A soil drill's motor rides up and down on two rods. This part ties motor, slides and feed nut together. One a year.

From the spindle axis, seen from above:

- Gearmotor on top: 28 mm pilot, four M4 threads on a 35 mm circle at 45°.
- Rods of 10 mm at 50 mm left and right. Bushing holders clamp from above and below, with M4 screws 18 mm in front of and behind each rod; their flanges are 48 × 22 mm and their barrels 25 mm across.
- Feed nut 36 mm behind: a 10.2 mm body, and below this part a 22 mm flange with M3 threads 8 mm to each side.
- A motor cover, 60 × 48 mm, takes 2.9 mm screws from below at 24 mm right, 19 mm front, and 24 mm left, 19 mm rear.
- Soil pushes up with at most 250 N; torque peaks at 5 Nm.
- Frame rails run 68 mm to each side; a wiring duct begins 60 mm behind.

Every neighbour bolts to a horizontal face, so one flat plate does the job: 4.76 mm 6061-T6, cut by laser. It is 125 mm wide and 48 mm deep, which leaves 5.5 mm to the frame rail on each side, with a tongue 32 mm wide reaching back to the feed nut.

The soil pushes at the spindle and the nut holds 36 mm behind it. At the tongue's root that makes 250 N × 12 mm = 3 Nm on a section modulus of 121 mm³, or 25 MPa.

The 28.3 mm centre hole locates the gearhead. The rods pass through 13 mm holes without touching, since the bushings do the guiding.

The motor's screw holes leave only 1.1 mm of metal to the centre hole, and the feed nut's are as close to theirs. A laser would overheat such thin webs, so the screw holes are drilled after cutting.

CAD program (FreeCAD, mm):

```python
"""Carriage. The origin is on the spindle axis, in the underside; x points left and y to the rear."""

import math
import FreeCAD as App
import Part
from FreeCAD import Vector

THICK = 4.76
CLEAR = {2.9: 3.3, 3: 3.4, 4: 4.5, 4.2: 4.6, 5: 5.5, 6: 6.6, 8: 9}
MOTOR_PILOT = 28
MOTOR_SCREW_R = 17.5
DRILL_Y = -300
ROD_X = 50
ROD_D = 10
FEED_Y = -264
HOLDER_D = 25
HOLDER_SCREW = 18
SHROUD, SHROUD_SCREWS = (60, 48, 60), ((-24, -19), (24, 19))
FEED_NUT_SCREW = 8


def turned(point, angle):
    """A point of a sketch, turned about the origin."""
    c, s = math.cos(math.radians(angle)), math.sin(math.radians(angle))
    return (point[0] * c - point[1] * s, point[0] * s + point[1] * c)


def mirrored(corners):
    """The corners of the half at positive x, and back through their mirror images."""
    return [*corners, *((-x, y) for x, y in reversed(corners) if abs(x) > 1e-6)]


def ring_of(radius, count, start=0):
    return [turned((radius, 0), start + 360 * k / count) for k in range(count)]


def outline(corners):
    """A face through corners (x, y)."""
    points = [Vector(x, y, 0) for x, y in corners]
    return Part.Face(Part.makePolygon([*points, points[0]]))


def drill(spots, d):
    return [Part.makeCylinder(d / 2, THICK + 2, Vector(x, y, -1)) for x, y in spots]


MOTOR_SCREWS = ring_of(MOTOR_SCREW_R, 4, 45)
HOLDER_SCREWS = [(0, HOLDER_SCREW), (0, -HOLDER_SCREW)]
FEED_OFF = FEED_Y - DRILL_Y
CARRIAGE_SCREWS = {4: [*MOTOR_SCREWS, *((side * ROD_X, y) for side in (1, -1) for _, y in HOLDER_SCREWS)], 3: [*SHROUD_SCREWS, *mirrored([(FEED_NUT_SCREW, FEED_OFF)])]}

carriage = outline(mirrored([(ROD_X + HOLDER_D / 2, -SHROUD[1] / 2), (ROD_X + HOLDER_D / 2, SHROUD[1] / 2), (16, SHROUD[1] / 2), (16, FEED_OFF + 13)])).extrude(Vector(0, 0, THICK))
carriage = carriage.makeFillet(4, [e for e in carriage.Edges if e.BoundBox.ZLength > THICK / 2])

holes = drill([(0, 0)], MOTOR_PILOT + 0.3)
holes += drill(mirrored([(ROD_X, 0)]), ROD_D + 3)
holes += drill([(0, FEED_OFF)], 10.5)
for size, spots in CARRIAGE_SCREWS.items():
    holes += drill(spots, CLEAR[size])

result = carriage.cut(holes)
Part.show(result)
```
